- Ties an upright rail to the base of a robot whose trays hang off that rail to the rear.
- Datum: top of the base's upper plate, z = 0; x = 0 is the robot's middle, y runs rearward.
- Rail: 20 x 40 mm aluminium profile standing on the plate, centred at x = -80, y = -202. Its outer face, at x = -90, has M5 slot nuts in grooves at 10 mm to each side of its middle.
- Base: M8 bolts into posts at x = -75, y = -100 and 72.
- Load: 40 N m tipping the rail rearward.
- Room: a computer's side at x = -52, the column cover's inside at x = -108. Behind the column a lid's ribs hang down to z = 61.
- Dry interior. 1,500 a year.

The moment has to pass from an upright into a plate, so I want an upright web that lies against the rail and runs on over both posts. An angle bent from 3 mm steel does that in one piece.

Its web rises 160 mm beside the rail. Four M5 screws hold it, in rows 115 mm apart, so 40 N m pulls and pushes with about 350 N a row. Behind the rail the web can't stay so tall, because the lid's ribs are at 61 mm; I make it 54. The cut that ends the flange 4 mm behind the rail also takes the web's lowest 8 mm. The 12 mm radius in the corner above has the top edge at 57 there, which leaves 49. There its modulus is 3 × 49² / 6 = 1,200 mm³, and the stress is 33 MPa. It then falls to 24 mm at the rear end, past the second post.

The flange lies on the plate from x = -61 to -93, with 9 mm holes for the two M8 bolts. It ends behind the rail, so that the rail itself stands on the plate. The foot is zinc plated.

The model, in OpenSCAD:

```openscad
// Right foot.

$fn = 96;

SHEET_T = 3;
POST_X = 75;
POST_Y = [-100, 72];
RAIL = [20, 40];
RAIL_X = 80;
RAIL_Y = -202;
RAIL_OUT = RAIL_X + RAIL[0] / 2;
RAIL_FRONT = RAIL_Y - RAIL[1] / 2;
RAIL_BACK = RAIL_Y + RAIL[1] / 2;
FLANGE_X = 61;  // inner edge of the flange
FOOT_H = 160;
FOOT_BEAM = 54;
FOOT_END_Y = 89;
FOOT_BOLTS = [[-10, 25], [10, 25], [-10, 140], [10, 140]];

function unit(v) = v / norm(v);

// The arc of radius r that rounds corner p between its neighbours.
function arc(before, p, after, r) =
    let (
        a = unit(before - p),
        b = unit(after - p),
        angle = acos(a * b),
        turn = sign(a[1] * b[0] - a[0] * b[1]),
        centre = p + unit(a + b) * r / sin(angle / 2),
        start = atan2(-a[1], -a[0]) - 90 * turn,
        sweep = turn * (180 - angle),
        steps = ceil($fn * abs(sweep) / 360)
    )
    [for (i = [0:steps]) centre + r * [cos(start + sweep * i / steps), sin(start + sweep * i / steps)]];

// A polygon; a third number rounds that corner.
module outline(corners) {
    n = len(corners);
    xy = [for (c = corners) [c[0], c[1]]];
    polygon([
        for (i = [0:n - 1])
            each len(corners[i]) == 3
                ? arc(xy[(i + n - 1) % n], xy[i], xy[(i + 1) % n], corners[i][2])
                : [xy[i]]
    ]);
}

// A steel angle on a rail's outer face, with that edge as seen from the side.
// Its flange lies on z = 0, the web goes up from it.
module rail_angle(side, edge, bolts) {
    outer = RAIL_OUT + SHEET_T;
    difference() {
        intersection() {
            rotate([90, 0, 0])
                linear_extrude(500, center = true)
                    outline([
                        [side * outer, 200],
                        [side * outer, 0, 2 * SHEET_T],
                        [side * FLANGE_X, 0],
                        [side * FLANGE_X, SHEET_T],
                        [side * RAIL_OUT, SHEET_T, SHEET_T],
                        [side * RAIL_OUT, 200]
                    ]);
            rotate([90, 0, 90])
                linear_extrude(240, center = true)
                    outline(edge);
        }
        // the flange ends behind the rail
        translate([0, RAIL_BACK + 4 - 30, 0])
            cube([240, 60, 16], center = true);
        for (b = bolts)
            translate([side * RAIL_OUT, RAIL_Y + b[0], b[1]])
                rotate([0, 90, 0])
                    cylinder(d = 5.5, h = 10, center = true);
    }
}

side = -1;

edge = [
    [RAIL_FRONT, -1],
    [FOOT_END_Y, -1],
    [FOOT_END_Y, 24, 5],
    [POST_Y[0], FOOT_BEAM, 20],
    [RAIL_BACK, FOOT_BEAM, 12],
    [RAIL_BACK, FOOT_H, 5],
    [RAIL_FRONT, FOOT_H, 5]
];

difference() {
    rail_angle(side, edge, FOOT_BOLTS);
    for (y = POST_Y)
        translate([side * POST_X, y, 0])
            cylinder(d = 9, h = 10, center = true);
}
```
